- Fork that takes the thrust of a toggle link and passes it to a sliding jaw.
- Link: 24 mm thick, its end rounded to 16.4 mm about the pin, turning up to 43.5° from straight.
- Pin: hardened, 16 m6, 50 mm long. It must sit fast in the fork, as the link turns on it.
- Jaw: a flat face 78 mm from the pin's axis and square to the thrust. Two M8 screws come through it, 14 mm to each side of the thrust line and 10 mm off it along the pin's axis. They reach 10 mm out of the face.
- Thrust: up to 15 kN toward the jaw; a light pull when opening.
- 800 a year, for a dusty foundry.

Thrust presses the fork onto the jaw, so two screws are enough; they only pull the jaw open. The fork is a 50 × 50 mm block of C45, milled and painted.

The slot is 25 mm wide, 0.5 mm clear on each side of the link. Each cheek is then 12.5 mm thick, and 15 kN presses the pin on 2 × 12.5 × 16 mm with 38 MPa.

The slot's floor lies 28 mm behind the pin. That looks generous, but its corners have 10.5 mm radii so that a 20 mm cutter can make them. With the floor at 26 mm, the slot would be only 18.7 mm deep at the link's faces, and the link's end would clear it by about 2 mm at any angle, as long as the link runs in the middle. But it can slide 0.5 mm along the pin, and right beside a cheek that slot would be only 15.5 mm deep: there the edge of the link's 16.4 mm end would rub on the corner radius. At 28 mm the cheeks are flat to 17.5 mm, 1.1 mm past the link's end, so it turns freely even against a cheek.

The pin's hole is reamed 0.04 mm under size through both cheeks in one pass. The M8 threads are 12 mm deep, for 10 mm of screw.

CAD program (OpenSCAD, mm):

```openscad
/* Jaw clevis. */

$fn = 96;
eps = 0.01;

DOWEL_GRIP = 0.04;  // an m6 pin in a hole reamed under size

PIN_D = 16;
PIN_SEAT = PIN_D - DOWEL_GRIP;
PUSH_LINK_T = 24;
CLEVIS_W = 50;
CLEVIS_H = 50;
CLEVIS_NOSE = 16;
CLEVIS_THROAT = 28;  // the throat's corner radii start past the link's end
THROAT_R = 10.5;
JAW_CLEVIS = 78;
CLEVIS_SPOTS = [[-14, 10], [14, 10]];  // (y, z) on the foot
BRACKET_T = 15;

BOLT_D = 8;
BOLT_PITCH = 1.25;  // ISO 261 coarse
BOLT_LENGTH = 25;
TAP = ceil(BOLT_LENGTH - BRACKET_T + 1.6 * BOLT_PITCH);  // depth of thread
TAP_DRILL = TAP + ceil(2 * BOLT_PITCH);

// Outline of the fork in x and z, with the pin at the origin.
module clevis_outline(reach) {
    gap = PUSH_LINK_T / 2 + 0.5;
    difference() {
        translate([-reach, -CLEVIS_H / 2])
            square([reach + CLEVIS_NOSE, CLEVIS_H]);
        // the slot runs out past the nose, so only the throat's corners are round
        offset(r = THROAT_R) offset(delta = -THROAT_R)
            translate([-CLEVIS_THROAT, -gap])
                square([CLEVIS_THROAT + CLEVIS_NOSE + 2 * THROAT_R, 2 * gap]);
    }
}

// A blind tapped hole that goes up along z from the origin.
module tapped_hole() {
    translate([0, 0, -eps])
        cylinder(d = BOLT_D, h = TAP + eps);
    cylinder(d = BOLT_D - BOLT_PITCH, h = TAP_DRILL);
}

// A fork whose pin stands so far from its foot.
module clevis(reach) {
    difference() {
        rotate([90, 0, 0])
            linear_extrude(height = CLEVIS_W, center = true)
                clevis_outline(reach);

        cylinder(d = PIN_SEAT, h = CLEVIS_H + 2, center = true);

        for (spot = CLEVIS_SPOTS)
            translate([-reach, spot[0], spot[1]])
                rotate([0, 90, 0])
                    tapped_hole();
    }
}

clevis(JAW_CLEVIS);
```
